In a microplate gripper, one small gear between two racks moves both jaws by equal amounts in opposite directions.

From the gear's axis and the mounting plate's face:

- Racks: brass, module 0.5, 20 degrees, pitch lines 4.5 mm above and below the axis. They fill the space from 1.65 to 8 mm off the plate.
- The jaws slide past at 8 mm.
- Motor shaft: 3 mm in diameter with a flat 0.5 mm deep, ending 7.65 mm off the plate.
- Torque 0.25 N m at most, at 35 rpm; each jaw travels 12 mm.
- The motor keeps its grip without power, so the gear must not slip on the shaft.
- 120 a year.

The racks fix the pitch diameter at 9 mm, so the gear has 18 teeth, one more than the 17 at which undercut starts. Peak torque gives 0.25 / 0.0045 = 56 N, or 28 N on each rack. At the root that is 28 / (5.5 x 0.5 x 0.31), about 33 MPa, which brass carries easily at this speed.

Fastening decides the rest. Between plate and jaws there are only 8 mm, too little for the teeth and a hub with a set screw. So the gear has no hub: it is a plain disc 5.5 mm wide with a D-shaped bore of 3.03 mm. The shaft's flat carries the torque, and retaining compound only keeps the gear from creeping along the shaft.

I turn the blank from bar, drill and broach the bore, then hob the teeth. They are thinned by 0.06 mm, because a gear held between two racks would jam with none.

The model, in build123d:

```python
"""Jaw pinion, on its axis: z = 0 is the end flush with the shaft's end, 7.65 mm off the plate, and z points to the plate."""

import math
from build123d import *

SLIP = 0.03
SHAFT_FLAT = 0.5
JAW_BACKLASH = 0.06
JAW_MODULE = 0.5
JAW_PINION_TEETH = 18
JAW_PINION_W = 5.5
GEAR_MOTOR_SHAFT = (3, 14)
BOTH = (-1, 1)
CUT = Mode.SUBTRACT


def contour(corners):
    """The face inside the corners (u, v), each with a radius if it has a third number."""
    edges, ends = [], []
    for k, (u, v, *radius) in enumerate(corners):
        here = Vector(u, v)
        if not any(radius):
            ends.append((here, here))
            continue
        back, on = [(Vector(*corners[n % len(corners)][:2]) - here).normalized() for n in (k - 1, k + 1)]
        half = math.acos(back.dot(on)) / 2
        reach = radius[0] / math.tan(half)
        ends.append((here + back * reach, here + on * reach))
        edges.append(Edge.make_three_point_arc(ends[-1][0], here + (back + on).normalized() * radius[0] * (1 / math.sin(half) - 1), ends[-1][1]))
    edges += [Edge.make_line(a[1], b[0]) for a, b in zip(ends, ends[1:] + ends[:1]) if (a[1] - b[0]).length > 1e-6]
    face = Face(Wire(edges))
    return face if face.normal_at().Z > 0 else -face


def outline(corners, mode=Mode.ADD):
    add(contour(corners), mode=mode)


def span(u0, u1, v0, v1, radius=0, mode=Mode.ADD):
    outline([(u0, v0, radius), (u1, v0, radius), (u1, v1, radius), (u0, v1, radius)], mode)


def involute(module, teeth, backlash):
    """The outline of a 20 degree spur gear with a tooth on +x."""
    pitch = module * teeth / 2
    base, root, tip = pitch * math.cos(math.radians(20)), pitch - 1.25 * module, pitch + module
    roll = lambda r: math.sqrt(max(r / base, 1) ** 2 - 1) - math.acos(min(base / r, 1))
    half = lambda r: (math.pi * module - 2 * backlash) / (4 * pitch) + roll(pitch) - roll(r)
    point = lambda r, angle: Vector(r * math.cos(angle), r * math.sin(angle))
    edges = []
    for k in range(teeth):
        mid, after = 2 * math.pi * k / teeth, 2 * math.pi * (k + 1) / teeth
        for s in BOTH:
            edges.append(Edge.make_line(point(root, mid + s * half(root)), point(base, mid + s * half(base))))
            edges.append(Edge.make_three_point_arc(*[point(r, mid + s * half(r)) for r in (base, pitch, tip)]))
        edges.append(Edge.make_three_point_arc(*[point(tip, mid + s * half(tip)) for s in (-1, 0, 1)]))
        edges.append(Edge.make_three_point_arc(point(root, mid + half(root)), point(root, (mid + after) / 2), point(root, after - half(root))))
    face = Face(Wire(edges))
    add(face if face.normal_at().Z > 0 else -face)


JAW_BORE = GEAR_MOTOR_SHAFT[0] + SLIP

with BuildPart() as pinion:
    with BuildSketch():
        involute(JAW_MODULE, JAW_PINION_TEETH, JAW_BACKLASH)
    extrude(amount=JAW_PINION_W)
    with BuildSketch():  # keyed by the flat of the motor's shaft
        Circle(JAW_BORE / 2)
        span(JAW_BORE / 2 - SHAFT_FLAT, JAW_BORE, -JAW_BORE, JAW_BORE, mode=CUT)
    extrude(amount=JAW_PINION_W, mode=CUT)

result = pinion.part
```
